This is the intermediate gear next to the output of a three-stage toy drive. It turns freely on a fixed 1.5 mm steel pin, between two faces 6.8 mm apart. Measure from the face nearer the motor.

It is driven by a 10-tooth nylon pinion, 8.8 mm away, from below the face up to 2.4 mm. It drives a 36-tooth nylon wheel, 9.2 mm away, from 3.2 to 6.4 mm. Both are module 0.4, 20°. Pinions in this drive are shifted out by 0.4 module and wheels in by 0.4. A shaft collar, 3.6 mm across, stands 9.2 mm away beside the lower level.

It carries 9 mN m when the motor stalls, and runs at about 1,000 rpm both ways, in grease. Centres may be 0.12 mm too close. Make it for 200,000 toys a year, one in each.

Both mates are nylon, so this gear is acetal, which runs well against it. Wheel and pinion are one injection moulding, formed in the same mould half so that they stay concentric.

The centre distances fix the teeth: 2 x 8.8 / 0.4 − 10 = 34 on the wheel, and 2 x 9.2 / 0.4 − 36 = 10 on the pinion. The wheel's inward shift brings its tip radius to 7.04 mm, which clears the collar by 0.36 mm. The wheel's teeth are thinned by 0.1 mm for backlash; 0.12 mm of closeness uses about 0.09 mm.

At stall the pinion carries 9 / 2 = 4.5 N. Over 3 mm of shared face, with a form factor of 0.3, that is 12.5 MPa.

The wheel is 2.4 mm wide and cored from both faces to a 1.3 mm web, so that it cools evenly. The bore is 1.58 mm. A 3 mm boss on the pinion's end takes the thrust and keeps the teeth off the fixed face. End play is 0.4 mm.

The model, in CadQuery:

```python
"""Second gear. The fixed face nearer the motor is at z = -4.8, and the brief's heights run from it toward -z."""

import math
import cadquery as cq

LEAD_IN = 0.3
ROOT_R = 0.3  # in the inside corners of mouldings
MODULE, PRESSURE_ANGLE, SHIFT, DEDENDUM = 0.4, 20, 0.4, 1.45
BACKLASH = 0.1  # all off the wheels; the meshes run from 0.12 too close to 0.15 too far apart
STAGES = (9, 30), (10, 34), (10, 36)  # teeth of pinion and wheel, from the motor on
GEAR_HUB_R, GEAR_RIM, ROOT_ROUND = 2.9, 1.9, 0.2
THRUST_D, THRUST_H = 3, 0.4  # a boss on the pinion's end runs on the fixed face
SECOND_Z = -5, -7.4, -11.4
PIN_D = 1.5
PIN_PLAY = 0.08


def polar(radius, angle):
    return radius * math.cos(math.radians(angle)), radius * math.sin(math.radians(angle))


def turned(*points):
    """A solid of revolution about z through (radius, z) points."""
    return cq.Workplane("XZ").polyline(points).close().revolve(360, (0, 0, 0), (0, 1, 0))


def bore(d, floor, mouth):
    """A hole on the z axis with a lead-in at its mouth."""
    way, r = math.copysign(1, mouth - floor), d / 2
    return turned((0, floor), (r, floor), (r, mouth - way * LEAD_IN), (r + LEAD_IN / 2, mouth), (0, mouth))


def toothed(count, pinion, top, bottom):
    """An involute gear with a tooth on +x. Pinions are shifted out, wheels shifted in. Each gap runs on straight to a round root, which clears the mate's tips."""
    shift, pressure = SHIFT if pinion else -SHIFT, math.radians(PRESSURE_ANGLE)
    pitch, step = MODULE * count / 2, 360 / count
    base, root, tip = pitch * math.cos(pressure), pitch + MODULE * (shift - DEDENDUM), pitch + MODULE * (shift + 1)
    involute = lambda angle: math.tan(angle) - angle
    at_base = (MODULE * (math.pi / 2 + 2 * shift * math.tan(pressure)) - (0 if pinion else BACKLASH)) / (2 * pitch) + involute(pressure)
    half = lambda r: math.degrees(at_base - involute(math.acos(min(base / r, 1))))

    # one side of a gap on +x, from the tip in to the foot
    side = [polar(r, half(r) - step / 2) for r in (base + (tip - base) * f for f in (1, 0.65, 0.35, 0.12, 0))]
    side.append((root + ROOT_ROUND, side[-1][1]))

    outline = cq.Workplane("XY", origin=(0, 0, bottom)).moveTo(*polar(tip, -half(tip)))
    for k in range(count):
        middle = (k + 0.5) * step
        c, s = polar(1, middle)
        near = [(x * c - y * s, x * s + y * c) for x, y in side]
        far = [(x * c + y * s, x * s - y * c) for x, y in side]
        outline = (
            outline.threePointArc(polar(tip, k * step), near[0])
            .spline(near[1:5], includeCurrent=True)
            .lineTo(*near[5])
            .threePointArc(polar(root, middle), far[5])
            .lineTo(*far[4])
            .spline(far[3::-1], includeCurrent=True)
        )
    return outline.close().extrude(top - bottom)


def web_recesses(count, top, bottom, web):
    """Both faces of a wheel are cored down to a web between hub and rim."""
    rim, middle = MODULE * count / 2 - GEAR_RIM, (top + bottom) / 2
    floor = middle + web / 2
    recess = (
        turned((GEAR_HUB_R, top), (GEAR_HUB_R + 0.2, floor), (rim - 0.2, floor), (rim, top))
        .faces("<Z")
        .edges()
        .fillet(ROOT_R)
    )
    return recess.mirror("XY", (0, 0, middle), union=True)


stage = 1
levels = SECOND_Z

face, step, end = levels
result = (
    toothed(STAGES[stage][1], False, face, step)
    .union(toothed(STAGES[stage + 1][0], True, step, end + THRUST_H))
    .union(cq.Workplane("XY", origin=(0, 0, end)).circle(THRUST_D / 2).extrude(THRUST_H))
    .cut(web_recesses(STAGES[stage][1], face, step, 1.3))
    .cut(bore(PIN_D + PIN_PLAY, end, face))
)
```
